In the nose of a toy quadcopter a small camera drum tilts by hand. This part keeps the drum in its open saddles and carries the nose light. Datum: the middle of the tilt axis; heights are above it.

1. Drum: 12.6 mm across, 10.8 mm long, with 3 mm trunnions that end 8.2 mm from the middle. Round each trunnion a 1 mm thick O-ring, 5 mm across, is squeezed to 0.8 mm between the drum's end and the saddle, and holds the tilt by friction.
2. The drum's tail is 2.8 mm thick and reaches 8.3 mm from the axis. It must be stopped when it points 45° up and back.
3. Two body bosses for 1.7 mm screws end 1.6 mm up, at 10.8 mm to each side and 4.2 mm behind.
4. Light: 3 mm LED facing forward, 13.55 mm up; the front of its 3.8 mm flange is 1.3 mm ahead.
5. Room: 6.7 mm ahead, 9.3 mm behind, 14 mm to each side. Two body ribs, 9.7 to 11.3 mm to each side, come to 3 mm ahead of the axis.
6. Needed: 100,000 a year.

One hat-shaped ABS moulding does the three jobs. Its flanges lie on the bosses 1.6 mm above the axis and so pass 0.1 mm over the 3 mm trunnions: the drum cannot lift out, yet the clamp does not pinch it. Between the flanges the hat is 12.6 mm wide inside, 6.3 mm to each side. Above the saddles the O-rings reach 5.4 + 1 = 6.4 mm, so the hat presses them by 0.1 mm, half as much as the saddles do.

The roof's height comes from the tail. At 45° its upper corner stands 8.3 × sin 45° + 1.4 × cos 45° = 6.9 mm above the axis, so the roof's underside is put there and becomes the stop. The drum itself, 6.3 mm in radius, clears it by 0.6 mm.

A 6 mm wide post on the roof has an open-topped slot of 3.05 mm. The LED drops in from above, its flange behind the post, and is glued. The hat's walls are 1.2 mm, and its sides lean slightly so that the part leaves the mould. Round ears surround the two screws.

The model, in build123d:

```python
"""Camera clamp. Holds the trunnions down, stops the tilt and carries the nose LED.
Built in the aircraft's frame: the middle of the tilt axis is at (0, -52.5, 22.6), -y is forward and z is up."""

import math
from build123d import *

SMALL_WALL = 1.2
CLEAR_D = 1.9
SEAM_Z = 33
NOSE_Y = -62
FASCIA_H = 6.3
FASCIA_AT = (0, NOSE_Y - 0.1, SEAM_Z + FASCIA_H / 2)
CAMERA_Y = -52.5
CAMERA_Z = 22.6
ARCH_HALF = 6.2
TILT = 45
TRUNNION_D = 3
TAIL_R = 8.3
TAIL_HALF = 1.4
CLAMP_Z = CAMERA_Z + TRUNNION_D / 2 + 0.1
CLAMP_ROOF = CAMERA_Z + TAIL_R * math.sin(math.radians(TILT)) + TAIL_HALF * math.cos(math.radians(TILT))
CLAMP_SCREWS = [(10.8, -48.3), (-10.8, -48.3)]
NOSE_LED = (0, CAMERA_Y - 0.3, FASCIA_AT[2])


def tan(degrees):
    return math.tan(math.radians(degrees))


def rectangle(x0, x1, y0, y1, r=0):
    return [(x0, y0, r), (x1, y0, r), (x1, y1, r), (x0, y1, r)]


def inset(corners, by):
    """An anticlockwise outline moved inward."""
    moved = []
    for before, (x, y, r), after in zip([corners[-1], *corners], corners, [*corners[1:], corners[0]]):
        a, b = Vector(x - before[0], y - before[1]).normalized(), Vector(after[0] - x, after[1] - y).normalized()
        step = Vector(-a.Y - b.Y, a.X + b.X) * (by / (1 + a.dot(b)))
        moved.append((x + step.X, y + step.Y, r and max(r - math.copysign(1, a.cross(b).Z) * by, 0.2)))
    return moved


def outline(corners, plane=Plane.XY):
    """A sketch through corners x, y, radius."""
    with BuildSketch(plane) as sketch:
        Polygon(*[(x, y) for x, y, _ in corners], align=None)
        for x, y, r in corners:
            if r:
                fillet(sketch.vertices().sort_by_distance((x, y, 0))[0], r)
    return sketch.sketch


def drafted(corners, z0, z1, draft=1, plane=Plane.XY):
    """A prism that has this outline at z0 and narrows toward z1."""
    with BuildPart() as prism:
        loft([outline(corners, plane.offset(z0)), outline(inset(corners, abs(z1 - z0) * tan(draft)), plane.offset(z1))], ruled=True)
    return prism.part


def peg(at, z0, z1, d, draft=0.7):
    """A round boss or core pin, d across at its free end z1 and thicker toward its root z0."""
    plane = Plane((*at, z0), z_dir=(0, 0, z1 - z0))
    high = abs(z1 - z0)
    return Solid.make_cone(d / 2 + high * tan(draft), d / 2, high, plane) if draft else Solid.make_cylinder(d / 2, high, plane)


front, rear, inner, t = CAMERA_Y - 2.8, CAMERA_Y + 5.5, ARCH_HALF, SMALL_WALL
with BuildPart() as clamp:
    with BuildSketch(Plane.XZ.offset(-front)):
        half = [(inner + 0.1, CLAMP_Z), (13.3, CLAMP_Z), (13.3, CLAMP_Z + t), (inner + 0.1 + t, CLAMP_Z + t), (inner - 0.05 + t, CLAMP_ROOF + t), (0, CLAMP_ROOF + t), (0, CLAMP_ROOF), (inner - 0.05, CLAMP_ROOF)]
        Polygon(*half, align=None)
        mirror(about=Plane.YZ)
    extrude(amount=front - rear)
    with BuildSketch(Plane.XY.offset(CLAMP_Z)):
        with Locations(*CLAMP_SCREWS):
            Circle(2.25)
    extrude(amount=t)
    add([peg(at, CLAMP_Z - 1, CLAMP_Z + 2, CLEAR_D, 0) for at in CLAMP_SCREWS], mode=Mode.SUBTRACT)
    add(drafted(rectangle(-3, 3, NOSE_LED[1] - 2.45, NOSE_LED[1] - 1), CLAMP_ROOF + t / 2, NOSE_LED[2] + 1, 0.7))
    with BuildSketch(Plane.XZ.offset(-front)):
        with Locations((0, NOSE_LED[2] + 2)):
            SlotCenterToCenter(4, 3.05, rotation=90)
    extrude(amount=-3, mode=Mode.SUBTRACT)

result = clamp.part
```
